- One of four soft mounts that keep rotor vibration out of a drone's stabilised camera.
- Joins two level plates, each 1.0 thick and 2.9 apart: the body's shelf above, the camera's carrier below. Each has a 2.8 mm eye on the damper's axis, with a 0.3 lead-in on the side facing the other plate.
- Hangs about 20 g between the four, so some 0.05 N each.
- In a crash a separate stop limits the movement to about 0.4 in any direction except up.
- The camera's hood swings past below: nothing may stand more than 0.8 under the lower plate. Above the shelf there is 1.3.
- Fitted by hand, without glue or screws; must not pull out.
- Outdoor air up to 40 °C.
- 400,000 a year.

To fit without fasteners, the damper buttons itself into both plates. A 2.8 neck, 1.0 long, fills each eye, with a 3.8 head outside and a 4.6 bulb between the plates. The bulb keeps them 2.9 apart.

Such a head will not push through a 2.8 hole, so it is pulled. Each head is moulded with a 2.4 mm tail to grip. The head's section is 9.8 mm² and the eye's 6.2, so the rubber has to stretch by about 1.6 on its way through, which silicone stands. The tail is then cut off. Without tails the damper could not be pulled in. Each is 6.0 long: as the head meets its eye, 1.0 of that lies in the plate and 5 is left to grip. The model shows the damper as moulded, with both tails.

The heads are only 0.5 high because the camera hood passes beneath, so the tails must be cut flush.

A 1.4 bore runs right through. It softens the mount for its small load and lets the head close in on itself as it is pulled. Liquid silicone is injected into a mould split along the axis, with a pin for the bore.

The model, in OpenSCAD:

```openscad
// Damper. A bulb between two necks, about its middle. It is moulded with a tail on each head,
// by which the head is pulled through its eye and which is then cut off. Drawn here as moulded,
// with both tails.

$fn = 96;

WALL = 1.0;
NOSE_Z = 33.5;
BRIDGE_Z = 28.6;
DAMPER_HEAD_D = 3.8;
DAMPER_HEAD_H = 0.5;
DAMPER_NECK_D = 2.8;
DAMPER_BULB_D = 4.6;
DAMPER_BORE = 1.4;
DAMPER_TAIL_D = 2.4;

tail = 6.0;  // length on each head: 1.0 passes the plate, 5 is left to grip; 0 shows the damper as fitted

bulb = (NOSE_Z - WALL - BRIDGE_Z - WALL) / 2;
head = bulb + WALL;
end = head + DAMPER_HEAD_H;

// (radius, height) from the bulb up to the bore
half = [
    [DAMPER_BULB_D / 2, 0.5],
    [DAMPER_HEAD_D / 2, bulb],
    [DAMPER_NECK_D / 2, bulb],
    [DAMPER_NECK_D / 2, head],
    [DAMPER_HEAD_D / 2, head],
    [DAMPER_HEAD_D / 2, head + 0.2],
    [DAMPER_TAIL_D / 2, end],
    if (tail > 0) [DAMPER_TAIL_D / 2, end + tail],
    [DAMPER_BORE / 2, end + tail]
];

module damper() {
    rotate_extrude()
        polygon(concat(half, [for (i = [len(half) - 1 : -1 : 0]) [half[i][0], -half[i][1]]]));
}

damper();
```
